The lift-out dust bin of a robot vacuum cleaner needs a top that seals, opens by thumb for emptying and carries the bin, 1.8 N when full, by a folding handle. Take the middle of the bin's rim as origin: the rim is a flange of 134.7 × 88.7 mm, 1.5 mm thick, with corner radii of 24 mm in front and 10 mm behind, round an opening of 127.7 × 81.7 mm that a filter frame crosses 22 to 24 mm behind the middle, and a 1.5 mm foam seal lies on top, into which ridges on the rim and the filter frame press 0.5 mm deep. The half-round handle swings 180° on two 2 mm pins, 5.8 mm above the rim, with the outer faces of its eyes 38.1 mm to each side; a lid closes 9 mm above the rim, and the surrounding well leaves 0.6 mm except for finger recesses 50 mm long and 12 mm wide at the middle of both sides, which go 8 mm below the rim's top. We build 100,000 a year.

I mould it in ABS as a 1.5 mm plate in the rim's outline. The unequal corners then show which way round it goes. A lip reaches 7 mm below the plate, into the opening, to find its place and stiffen the plate, and is interrupted where the filter frame crosses.

A plain hook 7 mm long and 1.3 mm thick would be strained by 1.5 × 1.3 × 0.8 / 7² = 3% each time, too much for ABS in daily use. At each side I hang the barb in the middle of a strap, 41 mm long and 1.3 mm thick, that is held at both ends. The strap bows outward while the barb passes the rim and then catches 0.8 mm beneath it. I estimate 7 N for this, still to be tested. Each barb runs out into a thumb tab that reaches 6 mm beyond the rim, into the finger recess. The slot behind each strap also lets the mould form the barb without a slide.

Two lugs, 0.2 mm outside the handle's eyes, hold its pins in 1.98 mm press bores. Two low pads carry the folded handle, and everything stays below the lid.

The model, in CadQuery:

```python
"""Bin cover. The middle of the bin's rim, at its top, lies at (0, 20, 64); the front is toward -y."""

import math
import cadquery as cq

WALL, THIN = 2.0, 1.5
RIB_DRAFT = 0.6
SHUT_DRAFT = 3.0
SIDES = (-1, 1)
TOP = 76
PIN_D = 2
GRIP = 0.02  # of steel pressed into plastic
BIN_X = 63
BIN_FRONT = -20
BIN_REAR = 60
BIN_Z = 19
BIN_TOP = 64
BIN_CORNERS = (20, 6)
BIN_Y = (BIN_FRONT + BIN_REAR) / 2
SEAL_T = 1.5
COVER_Z = BIN_TOP + SEAL_T
HANDLE_Z = 69.8
HANDLE_R = 36
FILTER_Y = 42
STRAP_L, STRAP_T, BARB, LIP_H, THUMB_W, THUMB_TIP = 41, 1.3, 0.8, 7, 16, (6, -4.4)


def tan(degrees):
    return math.tan(math.radians(degrees))


def level(z):
    """A workplane at a height, with its origin in the middle of the bin."""
    return cq.Workplane("XY", origin=(0, BIN_Y, z))


def bin_plan(grow, z):
    """The bin's outline at a height; its walls lean out so that it wedges between the gaskets of the robot's suction mouth and fan."""
    g = grow + (z - BIN_Z) * tan(SHUT_DRAFT)
    front, rear = (r + g for r in BIN_CORNERS)
    return (
        cq.Sketch()
        .rect(2 * (BIN_X + g), BIN_REAR - BIN_FRONT + 2 * g)
        .vertices("<Y")
        .fillet(front)
        .reset()
        .vertices(">Y")
        .fillet(rear)
        .reset()
    )


HOOK_X = BIN_X + (BIN_TOP - BIN_Z) * tan(SHUT_DRAFT) + WALL  # the edge of the bin's rim


def side_rects(x0, x1, length, z):
    """A rectangle from x0 to x1 and its image on the other side of x = 0."""
    return level(z).pushPoints([(s * (x0 + x1) / 2, 0) for s in SIDES]).rect(x1 - x0, length)


def thumb_plan():
    """The room of the two tabs that open the cover."""
    return side_rects(HOOK_X - 2, HOOK_X + 10, THUMB_W + 0.6, COVER_Z + THIN).extrude(
        -(COVER_Z + THIN - BIN_TOP + 9), taper=SHUT_DRAFT
    )


def strap_slots():
    return side_rects(HOOK_X - BARB - 0.3, HOOK_X + 0.25, STRAP_L, COVER_Z + THIN).extrude(
        -(COVER_Z + THIN - BIN_TOP + THIN), taper=RIB_DRAFT
    )


def make_bin_cover():
    top, catch = COVER_Z + THIN, BIN_TOP - THIN

    lip = (
        level(COVER_Z)
        .placeSketch(bin_plan(-THIN - 0.2, BIN_TOP))
        .extrude(-LIP_H, taper=SHUT_DRAFT + 1)
        .cut(
            level(COVER_Z - LIP_H - 0.1)
            .placeSketch(bin_plan(-THIN - 1.8, BIN_TOP))
            .extrude(LIP_H + 0.2, taper=RIB_DRAFT)
        )
        .cut(
            cq.Workplane("XY", origin=(0, FILTER_Y + WALL / 2, BIN_Z))
            .rect(2 * (BIN_X + 5), WALL + 5)
            .extrude(TOP - BIN_Z)
        )
    )

    # each barb runs out into a tab for the thumb
    hook = [(0.2 + STRAP_T, top - catch), (1, top - catch), (1, 0), (-BARB, 0), (-BARB, -0.6), (0.5, -3), (THUMB_TIP[0] - 0.8, THUMB_TIP[1] - 1.2), THUMB_TIP, (0.5 + STRAP_T, -1.6)]
    hooks = (
        cq.Workplane("XZ", origin=(0, BIN_Y, 0))
        .polyline([(HOOK_X + x, catch + z) for x, z in hook])
        .close()
        .extrude(THUMB_W, both=True)
        .mirror("YZ", union=True)
        .intersect(thumb_plan())
    )

    p = level(COVER_Z).placeSketch(bin_plan(WALL, BIN_TOP)).extrude(THIN).union(lip)

    # At each side a barb hangs in the middle of a strap, which bows out with 7 N; the slot behind the strap lets the mould out.
    length = STRAP_L + 7
    p = (
        p.union(side_rects(HOOK_X - 4, HOOK_X + 0.2 + STRAP_T, length, COVER_Z).extrude(THIN))
        .union(
            side_rects(HOOK_X + 0.15, HOOK_X + 0.2 + STRAP_T, length, COVER_Z)
            .extrude(catch - COVER_Z, taper=RIB_DRAFT)
        )
        .cut(strap_slots())
        .union(hooks)
    )

    # lugs of the handle
    lugs = (
        cq.Workplane("YZ", origin=(HANDLE_R + 2.3, 0, 0))
        .polyline([(BIN_Y - 3.2, top), (BIN_Y + 3.2, top), (BIN_Y + 2.4, HANDLE_Z + 2.4), (BIN_Y - 2.4, HANDLE_Z + 2.4)])
        .close()
        .extrude(3.8)
        .edges("|X and >Z")
        .fillet(2)
        .mirror("YZ", union=True)
    )
    pin = (
        cq.Workplane("YZ", origin=(0, BIN_Y, HANDLE_Z))
        .circle((PIN_D - GRIP) / 2)
        .extrude(BIN_X, both=True)
    )

    # the handle lies on one of these
    rests = (
        level(top)
        .pushPoints([(0, s * HANDLE_R) for s in SIDES])
        .rect(16, 2)
        .extrude(HANDLE_Z - 1.6 - top)
        .edges("|Z")
        .fillet(0.5)
    )
    return p.union(lugs).cut(pin).union(rests)


result = make_bin_cover()
```
